First stage of a disc drive in a window robot; each robot has two, so 60,000 are needed a year. Datum: the end facing the motor, z = 0.

- Motor shaft: 2.3 mm, plain, reaching 11.8 mm in from the datum. It gives 20 mN m at 5,400 rpm, both ways.
- Wheel: acetal, 32 teeth of normal module 0.7 at 20° pressure angle, slanted by 14° for a right-handed worm. Its axis crosses at 90°, at z = 10 and 14.44 mm away; it is 6 mm wide.
- Reduction 16 to 1.
- A 683 ball bearing (3 × 7 × 3 mm, inner ring 4.3 mm across) supports the far end, with its near face at z = 18.4.
- Thrust along the axis is 20 N, or 31 N stalled, in both directions, and must go into that bearing.
- Runs in grease.

Sixteen to one on 32 teeth means two starts, and with a 14° lead the pitch diameter follows: 0.7 × 2 / sin 14° = 5.79 mm. That is slim for a part with a hole in it. Under the thread's root 0.88 mm of wall is left round the bore, enough for 20 mN m.

Free-cutting brass runs well against acetal, and bore, thread and bearing seat can be turned in one chucking, so they share an axis. The bore is 2.28 mm, a press fit on the shaft, and half a millimetre deeper than the shaft reaches.

The thread is 16 mm long and covers the wheel's whole contact, with chamfered ends. Beyond it a neck of 3.9 mm forms the shoulder that meets only the bearing's inner ring. The journal is 3.005 mm, pressed in, so that thrust passes both ways.

The model, in build123d:

```python
"""Worm."""

from functools import cache
from math import cos, pi, radians, sin, tan
from build123d import *

SPUR_M = 0.8
PINION_TEETH = 12
GEAR_TEETH = 58
WORM_M = 0.7
WORM_STARTS = 2
LEAD_ANGLE = 14
WORM_L = 16
WORM_D = WORM_M * WORM_STARTS / sin(radians(LEAD_ANGLE))
LEAD = pi * WORM_D * tan(radians(LEAD_ANGLE))
IDLER_TURN, CENTRES = -66, SPUR_M * (PINION_TEETH + GEAR_TEETH) / 2
IDLER = (CENTRES * cos(radians(IDLER_TURN)), CENTRES * sin(radians(IDLER_TURN)))
WORM_X = IDLER[0] - 10
TIP_X = 19.8
TIP_JOURNAL = 3
TIP_BEARING_W = 3
MOTOR_X = -4.8
MOTOR_SHAFT = 2.3
MOTOR_REACH = 18


def outline(corners, plane=Plane.XY):
    """A polygon; a third number rounds that corner."""
    with BuildSketch(plane) as sketch:
        turn = sum(a[0] * b[1] - a[1] * b[0] for a, b in zip(corners, [*corners[1:], corners[0]]))
        Polygon(*[c[:2] for c in (corners if turn > 0 else corners[::-1])], align=None)
        for x, y, radius in (c for c in corners if len(c) == 3):
            fillet(sketch.vertices().sort_by_distance((x, y))[0], radius)
    return sketch.sketch


def section(*corners):
    """Half a section (radius, z) to revolve."""
    return outline(corners, Plane.XZ)


WORM_TIP_R, WORM_ROOT_R, WORM_BORE = WORM_D / 2 + WORM_M, WORM_D / 2 - 1.25 * WORM_M, MOTOR_SHAFT - 0.02
WORM_CHAMFER, LEAD_IN, WORM_NECK_D, WORM_SEAT_D, WORM_DRILL = 0.8, 0.3, 3.9, TIP_JOURNAL + 0.005, 2.2
WORM_BORE_L, WORM_SHOULDER = MOTOR_X + MOTOR_REACH - WORM_X + 0.5, TIP_X - WORM_X
WORM_GAP = LEAD / WORM_STARTS / 2 - 2.5 * WORM_M * tan(radians(20))  # the groove's width at its root


@cache
def make_worm():
    """Right-handed, two starts; the bore is toward the motor, and a groove crosses +x at z = 0."""
    r, flare = WORM_TIP_R + 0.2, (WORM_TIP_R + 0.2 - WORM_ROOT_R) * tan(radians(20))
    groove = section((WORM_ROOT_R, -WORM_GAP / 2), (r, -WORM_GAP / 2 - flare), (r, WORM_GAP / 2 + flare), (WORM_ROOT_R, WORM_GAP / 2))
    turn = Solid.sweep(groove.face(), Edge.make_helix(LEAD, LEAD, WORM_D / 2), is_frenet=True)
    bore, drill, end, tip, c = WORM_BORE / 2, WORM_DRILL / 2, WORM_L, WORM_SHOULDER + TIP_BEARING_W, WORM_CHAMFER
    with BuildPart() as worm:
        revolve(section((bore, LEAD_IN), (bore + LEAD_IN, 0), (WORM_TIP_R - c, 0), (WORM_TIP_R, c), (WORM_TIP_R, end - c), (WORM_TIP_R - c, end),
                        (WORM_NECK_D / 2, end), (WORM_NECK_D / 2, WORM_SHOULDER), (WORM_SEAT_D / 2, WORM_SHOULDER), (WORM_SEAT_D / 2, tip - LEAD_IN), (WORM_SEAT_D / 2 - LEAD_IN, tip),
                        (0, tip), (0, WORM_BORE_L + 1.3), (drill, WORM_BORE_L + 0.65), (drill, WORM_BORE_L), (bore, WORM_BORE_L)), Axis.Z)
        for start in range(WORM_STARTS):
            for k in range(-1, 4):
                add(Pos(0, 0, (k + start / WORM_STARTS) * LEAD) * turn, mode=Mode.SUBTRACT)
    return worm.part


result = make_worm()
```
